- Job: brings current from the car's plug into a wiper motor's cover. Five lie side by side at 4 mm pitch.
- Datum: the floor of the plug's socket, with the plug on the outer side.
- Outside: a tab of 2.3 x 0.64 mm to suit the plug, 8 mm long.
- Inside: it lies flat in the cover's floor, its top flush with it, to 23 mm behind the datum, where wires are soldered on.
- On three of the five, a spring strip 3 mm wide is soldered flat over the last 7.5 mm. A 1.5 mm plastic peg of the cover, 17.5 mm behind the datum, passes through both.
- The cover's plastic grips the piece in the last 6.5 mm behind the datum. Plugging and unplugging must not shift it.
- Current: 8 A lasting.
- Damp air; 1,000,000 a year.

Since the plug fixes a 0.64 mm tab, the whole piece is a flat blank from 0.64 mm brass strip. It needs no bends. Brass carries the current and blanks cleanly, and 3 µm of tin makes it solder well and resist damp.

It is 31 mm long. Inside it widens to 3 mm, as wide as the spring strip, and still leaves 1 mm to the next one. The narrowest section is beside the 1.5 mm peg hole: 1.5 x 0.64 = 0.96 mm², or about 8 A/mm².

The cover is moulded round it. A waist of 1.8 mm, 2 mm long, lies in the plastic behind the socket's floor, so its shoulders take the plug's push and pull.

The tab's tip narrows to 1.2 mm with rounded corners to find its way into the plug. That helps only sideways: a square end 0.64 mm thick can still catch on the plug's springs, which press on the flat faces. So the die also coins both faces down over the last 1 mm, to 0.3 mm thick at the end. The other 7 mm of the tab keep their full thickness for the springs. All five are the same piece, hole included, so one die makes the million.

The part in FreeCAD (millimetres):

```python
"""Terminal. x runs from its inner end to the tab's tip, with the floor of the plug's socket at x = 23; z = 0 is its underside.

PLUG_FROM, PIN_FROM, PIN_TO and PIN_WAIST_X count from a point 20 mm further in.
"""

import FreeCAD as App
import Part
from FreeCAD import Vector

PLUG_FROM = 43
PIN_FROM = 20
PIN_TO = 51
PIN_W, PIN_T = 2.3, 0.64  # automotive tabs of the 090 series
TIP_L, TIP_T = 1, 0.3  # both faces are coined down over this length, to this thickness at the tab's end
PIN_ROOT_W, PIN_WAIST, PIN_WAIST_X = 3, 1.8, (37.5, 39.5)  # the waist anchors them in the cover's wall
LEAF_PEG_X = 5.5
LEAF_PEG_D = 1.5


def mirrored(half):
    """The corners of a plan that is symmetric about x."""
    return [(x, -y, *radius) for x, y, *radius in half] + half[::-1]


def terminal_plan():
    root, waist, tab = PIN_ROOT_W / 2, PIN_WAIST / 2, PIN_W / 2
    half = [(PIN_FROM, root, 0.4), *[(x, y, 0.25) for x, ys in zip(PIN_WAIST_X, ((root, waist), (waist, root))) for y in ys],
            (PLUG_FROM - 2, root, 0.4), (PLUG_FROM - 1, tab, 0.4), (PIN_TO - 1.5, tab, 1), (PIN_TO, 0.6, 0.4)]
    return mirrored([(x - PIN_FROM, y, radius) for x, y, radius in half])


def prism(points, direction):
    """The closed polygon through the points, extruded."""
    return Part.Face(Part.makePolygon(points + points[:1])).extrude(direction)


corners = terminal_plan()
terminal = prism([Vector(x, y, 0) for x, y, _ in corners], Vector(0, 0, PIN_T))
for x, y, radius in corners:
    corner = Vector(x, y, PIN_T / 2)
    edge = min(terminal.Edges, key=lambda e: e.CenterOfMass.distanceToPoint(corner))
    terminal = terminal.makeFillet(radius, [edge])

# the coined tip: a wedge comes off each face
end, drop = PIN_TO - PIN_FROM, (PIN_T - TIP_T) / 2
for face, out in ((PIN_T, 1), (0, -1)):
    wedge = [(end - TIP_L, face), (end + TIP_L, face - 2 * out * drop), (end + TIP_L, face + out), (end - TIP_L, face + out)]
    terminal = terminal.cut(prism([Vector(x, -PIN_W, z) for x, z in wedge], Vector(0, 2 * PIN_W, 0)))

result = terminal.cut(Part.makeCylinder(LEAF_PEG_D / 2, PIN_T + 2, Vector(LEAF_PEG_X, 0, -1)))
Part.show(result)
```
